- Holds a camera upright beside a robot's gripper, looking down through the tool plate.
- Datum: on the plate's top face, midway between two M4 screws that come up from below at y = ±9 and reach 7.3 mm in.
- The camera's optical axis is at x = 23, y = 0. Its body is 29 x 29 mm and spans heights 49 to 95.
- The camera's side facing the bracket has M3 threads, 5 deep, at heights 63 and 85. The screws are 12 long.
- Below the body hangs a lens, 33 mm across from height 44 down; nothing may touch it.
- Camera and lens weigh 145 g; the cable may tug with 10 N at height 110.
- The picture must not shift as the arm moves.
- One per robot, 50 a year.

The lens is wider than the camera body, so a straight upright flat against the camera would touch it. The upright therefore stands back, with its face 18 mm from the optical axis and 1.5 mm clear of the lens. A pad 3.5 mm thick over the top 42 mm fills the gap to the camera.

The upright is 10 x 30 mm and 95 high, milled from 6061-T6 bar in one piece with the pad. A 10 N tug at 110 mm height bends its top by about 0.02 mm.

The 10 mm thickness also leaves metal round the two M4 threads in its foot. The M3 heads are sunk 5.5 mm from the back. That leaves 8 mm under the heads, so a 12 mm screw enters the camera by 4 mm and does not reach the bottom of its 5 mm threads.

The part in build123d (millimetres):

```python
"""Camera bracket. Stands on the tool plate; a pad toward the camera keeps the upright clear of the lens."""

from build123d import *

THREADS = {2.5: (0.45, 2.05, 2.9, 4.5), 3: (0.5, 2.5, 3.4, 5.5), 4: (0.7, 3.3, 4.5, 7), 5: (0.8, 4.2, 5.5, 8.5), 6: (1, 5, 6.6, 10), 8: (1.25, 6.8, 9, 13), 10: (1.5, 8.5, 11, 16)}
SCREW_SUNK = 0.1
FLANGE_OFFSET = 94
SPACER, TOOL_PLATE = 27, 4.76
PLATE_TOP = -FLANGE_OFFSET - SPACER
CAMERA = (29, 46)
BRACKET_X, BRACKET, BRACKET_SCREWS, CAMERA_SCREWS, CAMERA_HEADS = -23, (10, 30, 95), 18, (-36, -58), (6, 5.5)
UP, DOWN = (Align.CENTER, Align.CENTER, Align.MIN), (Align.CENTER, Align.CENTER, Align.MAX)
FLIP = Rot(180, 0, 0)
SIDES = (-1, 1)


def clear(size):
    return THREADS[size][2]


def drill(d, depth):
    Cylinder(d / 2, depth, align=DOWN, mode=Mode.SUBTRACT)


def tap(size, engaged):
    """A blind thread for a screw that goes in so far; thread and pilot run on 1.6 and 3.3 pitches."""
    pitch, core = THREADS[size][:2]
    drill(size, round(engaged + 1.6 * pitch, 1))
    drill(core, round(engaged + 3.3 * pitch, 1))


BRACKET_PAD = (-CAMERA[0] / 2 - BRACKET_X - BRACKET[0] / 2, 42)

thick, wide, high = BRACKET
with BuildPart() as p:
    Box(thick, wide, high, align=UP)
    with Locations((thick / 2, 0, high)):
        Box(BRACKET_PAD[0], wide, BRACKET_PAD[1], align=(Align.MIN, Align.CENTER, Align.MAX))
    with Locations([Pos(-thick / 2, 0, z - PLATE_TOP) * Rot(0, -90, 0) for z in CAMERA_SCREWS]):
        drill(clear(3), 2 * thick)
        drill(*CAMERA_HEADS)
    with Locations([Pos(0, s * BRACKET_SCREWS / 2) * FLIP for s in SIDES]):
        tap(4, 12 + SCREW_SUNK - TOOL_PLATE)

result = p.part
```
